One end of an aluminium bridge beam is fixed to its saddle. At the other end the beam grows up to 0.14 mm more than the iron frames below, and has to be let go lengthwise without play or friction. Two of these parts, side by side, join the beam to the saddle there.

The beam's underside is 56 mm above the saddle's seat. Across the machine, take the middle of the joint as datum: the beam's M8 threads lie 15 mm either side of it, and the saddle has a ledge 27 mm outward to locate the foot. Inward the saddle ends at 27 mm too, and it travels past a fixed cover 6 mm beyond. Front to rear, each part has from 30 to 85 mm from the beam's middle, with the M8 threads at 66 mm. Those bolts go in from below, before the saddle is fitted. The saddle's own M6 screws then come up through its seat, 15 mm either side of the datum and 46 mm from the beam's middle.

Each part carries about 200 N downward. It may push back with 50 N at most at full growth, and must be stiff front to rear. 400 a year.

A sliding joint would stick and then jump, which a measuring machine can't have. A thin upright blade between two flanges bends instead, with neither play nor friction.

The blade is 1.5 mm thick, 40 mm deep front to rear and 36 mm high. Lengthwise it gives 12 x 69,000 x 11.25 / 36³ = 200 N/mm, so 0.14 mm costs 28 N. The 3 mm radii at its roots stiffen it by over a third, which makes some 38 N, still under 50 N. The bending stress there is some 35 to 50 MPa. Front to rear, the blade's 40 mm depth keeps it stiff.

It is milled from one block of aluminium, because a clamped blade could slip at its joints. The flanges are faced and drilled while the block is still solid, and the blade is cut last, from both sides.

The M8 bolts clamp the upper flange from below. Holes of 17 mm in the lower flange let bolt, washer and key through. Two M6 threads beside them take the saddle's screws. The foot is 54 mm wide and lies against the ledge.

CAD program (build123d, mm):

```python
"""Flexure. A blade between two flanges, about x = 0; its top lies on z = 0, and y runs from the beam's middle."""

from build123d import *

Z = Vector(0, 0, 1)
CUT = Mode.SUBTRACT
STANDING = (Align.CENTER, Align.CENTER, Align.MIN)
CLEAR = {3: 3.4, 4: 4.5, 5: 5.5, 6: 6.6, 8: 9, 10: 11, 12: 13.5}  # clearance holes
WASHER = {4: (4.3, 9, 0.8), 5: (5.3, 10, 1), 8: (8.4, 16, 1.6), 10: (10.5, 20, 2)}  # ISO 7089
FRAME_X = 502
SADDLE_X = (6, 108)
BAR_Y = 66
BEAM_BOLT_X = (520, 550)
FLEXURE_H, FLEXURE_FLANGE, FLEXURE_BLADE, FLEXURE_R = 56, 10, 1.5, 3  # two carry the beam's left end, and give 0.5 N a micrometre as it grows
FLEXURE_W = 50
FLEXURE_Y = (38, 78)
FLEXURE_SCREW_Y = 46


def pegs(points, way, d, length, mode=Mode.ADD):
    """A cylinder that starts at each point."""
    with Locations(*(Plane(p, z_dir=way) for p in points)):
        Cylinder(d / 2, length, align=STANDING, mode=mode)


def holes(points, way, d, depth, sink_d=0, sink=0):
    """A hole from each point, counterbored if a size is given."""
    pegs(points, way, d, depth, CUT)
    if sink_d:
        pegs(points, way, sink_d, sink, CUT)


def outline(points, plane=Plane.XY, inset=0):
    """A sketch through corners (u, v), or (u, v, radius) where they are rounded."""
    with BuildSketch() as sketch:
        with BuildLine():
            Polyline(*(p[:2] for p in points), close=True)
        make_face()
        for p in points:
            if len(p) > 2:
                fillet(sketch.vertices().sort_by_distance((*p[:2], 0))[0], p[2])
        if inset:
            offset(amount=-inset, kind=Kind.INTERSECTION)
    face = sketch.face()
    return plane * (face if face.normal_at().Z > 0 else -face)


def prism(points, plane, length, mode=Mode.ADD, inset=0):
    extrude(outline(points, plane, inset), length, dir=plane.z_dir, mode=mode)


def across(y):
    """The plane at y with x and z as its axes; it looks toward the front."""
    return Plane.XZ.offset(-y)


FLEXURE_X = sum(BEAM_BOLT_X) / 2 - FRAME_X
FLEXURE_FOOT = FLEXURE_X - SADDLE_X[0]  # half its width; inward it ends flush with the saddle, clear of the fixed cover

top, foot, blade, neck = FLEXURE_W / 2, FLEXURE_FOOT, FLEXURE_BLADE / 2, FLEXURE_FLANGE - FLEXURE_H
half = [(top, 0), (top, -FLEXURE_FLANGE), (blade, -FLEXURE_FLANGE, FLEXURE_R), (blade, neck, FLEXURE_R), (foot, neck), (foot, -FLEXURE_H)]
bolts = [x - FRAME_X - FLEXURE_X for x in BEAM_BOLT_X]
with BuildPart() as part:
    prism(half + [(-p[0], *p[1:]) for p in half[::-1]], across(FLEXURE_Y[1]), FLEXURE_Y[1] - FLEXURE_Y[0])
    holes([(x, BAR_Y, -FLEXURE_H) for x in bolts], Z, CLEAR[8], FLEXURE_H, WASHER[8][1] + 1, FLEXURE_FLANGE)  # bolt and key pass the lower flange
    holes([(x, FLEXURE_SCREW_Y, -FLEXURE_H) for x in bolts], Z, 6, FLEXURE_FLANGE)

result = part.part
```
